One frame joins the wet end, motor and cover of a 230 V pump and stands on a flat floor 40 mm below its axis, held by 3.5 mm screws from above. With x right and y up from the axis, and z forwards from the cover's rim, in mm, the wet end's 71.2 flange seats at z = 30, in a 71.5 skirt from 27.2, under four 3.5 screws on a 32 radius, ahead of a rotating 54.5 magnet carrier; the motor's feet seat at z = −21.5 with M4 screws at (±26, ±11), its 24 nose ending at −8.5; the cover is 76 wide, its top at y = 60.5, held by 3.5 screws at (31, 53) and (±28.5, −32); an M12 gland sits at (−20, 45), a terminal block at (10, 46.5); a 1.2 shield, staked at (±25, 24), shuts the two upper windows against drips. It takes a 100 N axial hose push and 320 N of liquid pressure, admits cooling air at IP22, and needs V-0; 20,000 a year.

The magnet on the motor must run true around the wet end, so one injection moulding carries both seats without a joint. PA6-GF30 V0 is stiff and has the rating needed around live parts.

The barrel's rim supports the flange. Four ribs and four screw bosses reach further in to back it against the pressure, and still clear the carrier by more than 1 mm. Behind the plate, four guides centre the motor's nose, and posts take M4 heat-set inserts.

The hose push acts 40 mm above the floor: 4 N·m. The feet reach 36 mm behind the plate, so the front screws, 50 mm from that edge, share 80 N. Two legs stand edge-on to the push, 11.5 mm deep at the knee. Without the plate's help they see 100 × 25 / 107 mm³ = 23 MPa.

Air enters mostly through 2.5 mm slots underneath, away from drips. A tongue locates the cover and leads seepage down the sides.

The model, in FreeCAD:

```python
"""Bracket."""

import FreeCAD as App
import Part
from FreeCAD import Vector
from math import radians, sin, tan

AXIS_HEIGHT, HALF_WIDTH, TOP, CORNER_R = 40, 38, 60.5, 11
DRAFT, LONG_DRAFT = 1, 0.6
SCREW_HOLE = 3.9
PILOT = 2.8
SPOT_D = 7.2
SPOT_DEPTH = 0.5
PILOT_DEPTH = 14
FLANGE_R = 37.2
RIM_R = 35.75
SCREW_CIRCLE_R = 32
CUP_AT = 30
PLATE_T, BARREL_L, BARREL_ROOT_R, BARREL_BORE_R, BOSS_R = 2.5, 27, 37.8, 34.3, 3.4
WINDOW_W, WINDOW_H, WINDOW_R = 9.5, 4.5, 28
SLOTS, SLOT_W, SLOT_FROM = [(19.5, 32), (13.5, 22), (7.5, 22)], 2.5, 5  # under the barrel: z, outer end
FOOT_X, FOOT_INNER_X, FOOT_FRONT, FOOT_BACK, FOOT_T = 57.5, 24.5, 20, 36, 2.6
FOOT_HOLES = [(54, 14, 4), (54, -27.5, 4), (40, -15, 4.5), (40, -30.5, 4.5)]  # x, z, diameter
LEG_T, LEG_TOP, LEG_W, KNEE_Y, GUSSET_W, GUSSET_H, ARCH_X = 2.6, -6, 11.5, -25, 6, 11, 21
GLAND_XY = (-20, 45)
GLAND_D = 12
GLAND_BOSS_H = 5
POST_R, INSERT_D, INSERT_L, PLATE_HOLE_D = 5, 5, 8, 23  # motor posts; an M4 heat-set insert takes a 5 hole
GUIDE_W, GUIDE_T, GUIDE_L, RIB_R, RIB_T, SHEATH_R, SHEATH_L = 7, 1.8, 14, 28.4, 2.4, 3, 20
TONGUE_T, TONGUE_L, TONGUE_FROM, TONGUE_PLAY, HOOD_W = 1.5, 4, 8, 0.25, 24
BLOCK = (16, 18, 13)
BLOCK_XY = (10, 46.5)
POLE_PITCH = 6
BAY_DEPTH = 14.2
SHIELD_T = 1.2
SHIELD_STUD_XY = (25, 24)
STUD_D, STAKE_D, STAKE_H = 2.5, 4, 1.2
COVER_WALL = 2
COVER_DRAFT = 1
TOP_SCREW_XY = (31, 53)
LUG_XY = (28.5, -32)
STACK_AT = -24.5
BOLT_X = 26
BOLT_Y = 11
BRIDGE_FOOT = 3
BRIDGE_WALL = 2.5
BEARING_D = 19
BRIDGE_BOSS_R = BEARING_D / 2 + BRIDGE_WALL
POST_L = -STACK_AT - BRIDGE_FOOT
BOLTS = [(x, y) for x in (-BOLT_X, BOLT_X) for y in (-BOLT_Y, BOLT_Y)]
TIES = [(x, 0) for x in (-BOLT_X, BOLT_X)]
LUGS = [LUG_XY, (-LUG_XY[0], LUG_XY[1])]
BLOCK_STUDS = [(BLOCK_XY[0], BLOCK_XY[1] + way * POLE_PITCH / 2, -BLOCK[2]) for way in (1, -1)]
SHIELD_STUDS = [(way * SHIELD_STUD_XY[0], SHIELD_STUD_XY[1], -SHIELD_T) for way in (1, -1)]
CASING_SCREWS = [(SCREW_CIRCLE_R, 0), (0, SCREW_CIRCLE_R), (-SCREW_CIRCLE_R, 0), (0, -SCREW_CIRCLE_R)]
ORIGIN, X, Y, Z = Vector(0, 0, 0), Vector(1, 0, 0), Vector(0, 1, 0), Vector(0, 0, 1)
XY = App.Placement()
XZ = App.Placement(ORIGIN, App.Rotation(X, 90))
YZ = App.Placement(ORIGIN, App.Rotation(Vector(1, 1, 1), 120))


def lean(depth, angle=LONG_DRAFT):
    return depth * tan(radians(angle))


def outline(*points, plane=XZ):
    """A closed figure through (u, v) or (u, v, corner radius), to extrude or revolve."""
    corners = [Vector(p[0], p[1], 0) for p in points]
    runs = []
    for i, p in enumerate(points):
        corner = corners[i]
        if len(p) == 3:
            r = p[2]
            back = (corners[i - 1] - corner).normalize()
            ahead = (corners[(i + 1) % len(corners)] - corner).normalize()
            half = back.getAngle(ahead) / 2
            middle = corner + (back + ahead).normalize() * (r / sin(half) - r)
            runs.append((corner + back * (r / tan(half)), middle, corner + ahead * (r / tan(half))))
        else:
            runs.append((corner,))
    edges = []
    for last, run in zip(runs[-1:] + runs[:-1], runs):
        edges.append(Part.makeLine(last[-1], run[0]))
        if len(run) == 3:
            edges.append(Part.Arc(*run).toShape())
    wire = Part.Wire(edges)
    wire.Placement = plane
    return Part.Face(wire)


def mirrored(side):
    return side + [(-p[0], *p[1:]) for p in side[::-1]]


def drafted(width, depth, height, taper=LONG_DRAFT, radius=0):
    """A block on the origin, up or down along z, that narrows by the taper."""
    sections = []
    for z, inset in ((0, 0), (height, lean(abs(height), taper))):
        x, y = width / 2 - inset, depth / 2 - inset
        corners = [(x, y), (-x, y), (-x, -y), (x, -y)]
        if radius:
            corners = [(u, v, radius - inset) for u, v in corners]
        sections.append(outline(*corners, plane=XY).OuterWire.translated(Vector(0, 0, z)))
    return Part.makeLoft(sections, True, True)


def around(shape, radius, angles):
    return [shape.translated(Vector(radius, 0, 0)).rotated(ORIGIN, Z, angle) for angle in angles]


def make_windows():
    window = drafted(HALF_WIDTH + 0.3 - WINDOW_R, WINDOW_W, WINDOW_H, 3)
    return around(window, (WINDOW_R + HALF_WIDTH + 0.3) / 2, (0, 60, 120, 180))


def make_bottom_openings():
    """The air slots under the barrel and the holes in the feet."""
    openings = []
    bore = Part.makeCone(BARREL_BORE_R - lean(CUP_AT), BARREL_BORE_R, CUP_AT)
    for z, end in SLOTS:
        slot = drafted(end - SLOT_FROM, SLOT_W, -AXIS_HEIGHT).rotated(ORIGIN, X, 90)
        openings.append(slot.translated(Vector((SLOT_FROM + end) / 2, -AXIS_HEIGHT, z)).cut(bore))
    for x, z, d in FOOT_HOLES:
        openings.append(Part.makeCylinder(d / 2, FOOT_T, Vector(x, -AXIS_HEIGHT, z), Y))
    return openings + [opening.mirror(ORIGIN, X) for opening in openings]


def make_tongue():
    """Locates the cover, leads what seeps through the seam down the sides, and runs on as a roof over the terminal block."""
    edge = COVER_WALL + TONGUE_PLAY
    outer, inner = [
        drafted(2 * (HALF_WIDTH - inset), 2 * (TOP - inset), -TONGUE_L, taper, CORNER_R - inset)
        for inset, taper in ((edge, COVER_DRAFT), (edge + TONGUE_T, -COVER_DRAFT))
    ]
    upper = Part.makeBox(100, 100, 100, Vector(-50, TONGUE_FROM, -50)).rotated(Vector(0, TONGUE_FROM, 0), X, DRAFT)
    hood = drafted(HOOD_W, 2, -BAY_DEPTH, 2).translated(Vector(BLOCK_XY[0], TOP - edge - 1.1, 0))
    return outer.cut(inner).common(upper).fuse(hood)


floor, inner = -AXIS_HEIGHT, HALF_WIDTH - LEG_T
foot = outline((inner, 0), (inner + lean(FOOT_FRONT), FOOT_FRONT), (FOOT_X - lean(FOOT_FRONT), FOOT_FRONT, 1.5), (FOOT_X, 0), (FOOT_X - lean(FOOT_BACK), -FOOT_BACK, 1.5),
               (FOOT_INNER_X, -FOOT_BACK, 1.5), (FOOT_INNER_X - 0.2, 12 - FOOT_BACK), (ARCH_X + 0.3, 16 - FOOT_BACK), (ARCH_X, 0))
foot = foot.translated(Vector(0, floor, 0)).extrude(Vector(0, FOOT_T, 0))
foot = foot.common(outline((floor, FOOT_FRONT), (floor + FOOT_T - lean(FOOT_FRONT), FOOT_FRONT), (floor + FOOT_T, 0), (floor + FOOT_T - lean(FOOT_BACK), -FOOT_BACK), (floor, -FOOT_BACK),
                           plane=YZ).extrude(Vector(2 * FOOT_X, 0, 0)))

leg = outline((inner, 0), (inner + lean(FOOT_FRONT), FOOT_FRONT), (HALF_WIDTH - lean(FOOT_FRONT), FOOT_FRONT), (HALF_WIDTH, 0)).extrude(Vector(0, -AXIS_HEIGHT, 0))
leg = leg.common(outline((floor, 0), (LEG_TOP, 0), (LEG_TOP - 0.2, LEG_W), (KNEE_Y, LEG_W), (floor + 2, FOOT_FRONT - 0.5), (floor, FOOT_FRONT - 0.5),
                         plane=YZ).extrude(Vector(2 * FOOT_X, 0, 0)))

side = [(9, floor + 2.8), (ARCH_X, floor), (HALF_WIDTH + GUSSET_W, floor), (HALF_WIDTH + GUSSET_W, floor + 2), (HALF_WIDTH, floor + GUSSET_H), (HALF_WIDTH, TOP, CORNER_R)]
plate = outline(*mirrored(side), plane=XY).extrude(Vector(0, 0, PLATE_T))
plate = plate.makeFillet(1, [e for e in plate.Edges if e.CenterOfMass.z > PLATE_T - 0.01 and e.CenterOfMass.y > 0])

barrel = outline((BARREL_BORE_R - lean(CUP_AT), 0), (BARREL_ROOT_R, 0), (FLANGE_R, BARREL_L), (RIM_R - 0.1, BARREL_L), (RIM_R - 0.15, CUP_AT), (BARREL_BORE_R, CUP_AT))
added = [barrel.revolve(ORIGIN, Z, 360)]
for part in (foot, leg):
    added += [part, part.mirror(ORIGIN, X)]
for x, y in CASING_SCREWS:
    added.append(Part.makeCone(BOSS_R + lean(CUP_AT), BOSS_R, CUP_AT, Vector(x, y, 0)))
for x, y in BOLTS:
    added.append(Part.makeCone(POST_R, POST_R + lean(POST_L), POST_L, Vector(x, y, -POST_L)))
added.append(Part.makeCone(GLAND_D / 2 + 2.3, GLAND_D / 2 + 2.5, GLAND_BOSS_H, Vector(*GLAND_XY, -GLAND_BOSS_H)))
# ribs back the wet end's flange between the screws
rib = drafted(BARREL_BORE_R + 0.8 - RIB_R, RIB_T, CUP_AT)
added += around(rib, (RIB_R + BARREL_BORE_R + 0.8) / 2, (45, 135, 225, 315))
# a sheath keeps the cover's screw from the wiring
added.append(Part.makeCone(SHEATH_R, SHEATH_R + lean(SHEATH_L), SHEATH_L, Vector(*TOP_SCREW_XY, -SHEATH_L)))
for x, y, z in BLOCK_STUDS + SHIELD_STUDS:  # heat-staked over the terminal block and the shield
    added.append(Part.makeCone(STUD_D / 2 - lean(-z), STUD_D / 2, -z, Vector(x, y, z)))
    added.append(Part.makeCylinder(STAKE_D / 2, STAKE_H, Vector(x, y, z - STAKE_H)))
for x, y in TIES:  # webs between the posts
    added.append(drafted(2, 2 * BOLT_Y, -POST_L / 2).translated(Vector(x, y, 0)))
# four guides centre the motor by its bearing boss
guide = drafted(GUIDE_W, GUIDE_T, -GUIDE_L)
added += around(guide, BRIDGE_BOSS_R + GUIDE_W / 2 - 0.05, (45, 135, 225, 315))
added.append(make_tongue())
bracket = plate.multiFuse(added).removeSplitter()

removed = make_windows() + make_bottom_openings()
removed.append(Part.makeCylinder(PLATE_HOLE_D / 2, 2 * CUP_AT, Vector(0, 0, -CUP_AT)))
removed.append(Part.makeCylinder(GLAND_D / 2, 2 * CUP_AT, Vector(*GLAND_XY, -CUP_AT)))
for x, y in CASING_SCREWS:  # pilot in front, cored out from behind
    removed.append(Part.makeCone(PILOT / 2 - lean(PILOT_DEPTH), PILOT / 2, PILOT_DEPTH, Vector(x, y, CUP_AT - PILOT_DEPTH)))
    removed.append(Part.makeCone(2.2, 2.2 - lean(PILOT_DEPTH), PILOT_DEPTH, Vector(x, y, 0)))
for x, y in BOLTS:
    removed.append(Part.makeCylinder(INSERT_D / 2, INSERT_L + 1, Vector(x, y, -POST_L)))
    removed.append(Part.makeCone(INSERT_D / 2 - 0.1, INSERT_D / 2 - 0.3, INSERT_L + 2, Vector(x, y, -POST_L)))  # room for the screw's tip
    core_l = POST_L + PLATE_T - INSERT_L - 4
    removed.append(Part.makeCone(INSERT_D / 2 - lean(15), INSERT_D / 2, core_l, Vector(x, y, PLATE_T - core_l)))
for x, y in (TOP_SCREW_XY, *LUGS):
    removed.append(Part.makeCylinder(SCREW_HOLE / 2, PLATE_T, Vector(x, y, 0)))
    removed.append(Part.makeCylinder(SPOT_D / 2 + 0.3, 2 * SPOT_DEPTH, Vector(x, y, PLATE_T - SPOT_DEPTH)))
removed.append(Part.makeCone(SCREW_HOLE / 2, SCREW_HOLE / 2 + lean(SHEATH_L + PLATE_T), SHEATH_L + PLATE_T, Vector(*TOP_SCREW_XY, -SHEATH_L)))

result = bracket.cut(removed).removeSplitter()
Part.show(result)
```
